- Job: cover and unify the control area on a server's painted steel front panel, leaving its controls free.
- Datum: middle of the panel at its foot; x right, z up, mm.
- Button openings: 5.6 across, at x 12 and 87.5, z 12.4.
- Lamp windows: 2.4 wide, 3.2 high, at x 22 and 28.4, z 9.3.
- Reset hole: 2 across, at x 74.4, z 10.6.
- Console socket at x 50.4, z 10.2: opening 24.2 x 6; its two screw posts, 4.2 across, stand 14.5 to either side.
- Room: panel edge at z 5, air vents from z 15.9, a screw head from x 93.4, a lever's grip up to x 3.6.
- Indoor use, touched by fingers; 100,000 a year.

A flat piece of 0.25 polycarbonate film is enough, bonded to the panel. It spans x 6.5 to 93 and z 5.1 to 15.2, which keeps it off the panel's edge, the vents and the screw head. Its corners are rounded by 0.6.

The button openings reach z 12.4 + 2.8 = 15.2, exactly the film's upper edge. A closed hole would leave no web there, so each is opened upwards by a notch 4.4 wide.

The console socket and both posts share one window of 35.6 x 6.4, with 1.8 of film left above and 1.9 below.

The film is die-cut, as a laser would brown the polycarbonate's edges and is slow for 100,000 a year. A steel-rule die cuts the outline, with its button notches, and the console window; punches set in the same die cut the 2 mm reset hole and the lamp windows, which are too small for bent rule.

CAD program (FreeCAD, mm):

```python
"""Control overlay, drawn flat: y here is the brief's z, and z is the thickness, outwards from the panel's face."""

import math

import FreeCAD as App
import Part
from FreeCAD import Vector

BUTTON_X = (12, 87.5)
BUTTON_Z = 12.4
BUTTON_D = 5
LAMP_X, LAMP_Z, LAMP = (22, 28.4), 9.3, (2.4, 3.2)
RESET = (74.4, 10.6)
CONSOLE = (50.4, 10.2)
FILM_T = 0.25
BOARD_Z = 5

x0, x1 = 6.5, 93
y0, y1 = BOARD_Z + 0.1, 15.2


def window(x, y, width, height):
    corner = Vector(x - width / 2, y - height / 2, 0)
    return Part.makeBox(width, height, FILM_T, corner)


overlay = Part.makeBox(x1 - x0, y1 - y0, FILM_T, Vector(x0, y0, 0))
corners = [e for e in overlay.Edges if abs(e.Vertexes[0].Z - e.Vertexes[-1].Z) > FILM_T / 2]
overlay = overlay.makeFillet(0.6, corners)

# Button holes, open to the top edge
button_r = BUTTON_D / 2 + 0.3
slot_z = BUTTON_Z + math.sqrt(button_r**2 - 2.2**2)
cutouts = []
for x in BUTTON_X:
    left = Vector(x - 2.2, slot_z, 0)
    right = Vector(x + 2.2, slot_z, 0)
    arc = Part.Arc(left, Vector(x, BUTTON_Z - button_r, 0), right).toShape()
    sides = Part.makePolygon([right, Vector(x + 2.2, 20, 0), Vector(x - 2.2, 20, 0), left])
    outline = Part.Wire([arc] + sides.Edges)
    cutouts.append(Part.Face(outline).extrude(Vector(0, 0, FILM_T)))

# Lamp windows, reset hole and console window
cutouts += [window(x, LAMP_Z, *LAMP) for x in LAMP_X]
cutouts.append(Part.makeCylinder(1, FILM_T, Vector(*RESET, 0)))
cutouts.append(window(*CONSOLE, 35.6, 6.4))

result = overlay.cut(cutouts)
Part.show(result)
```
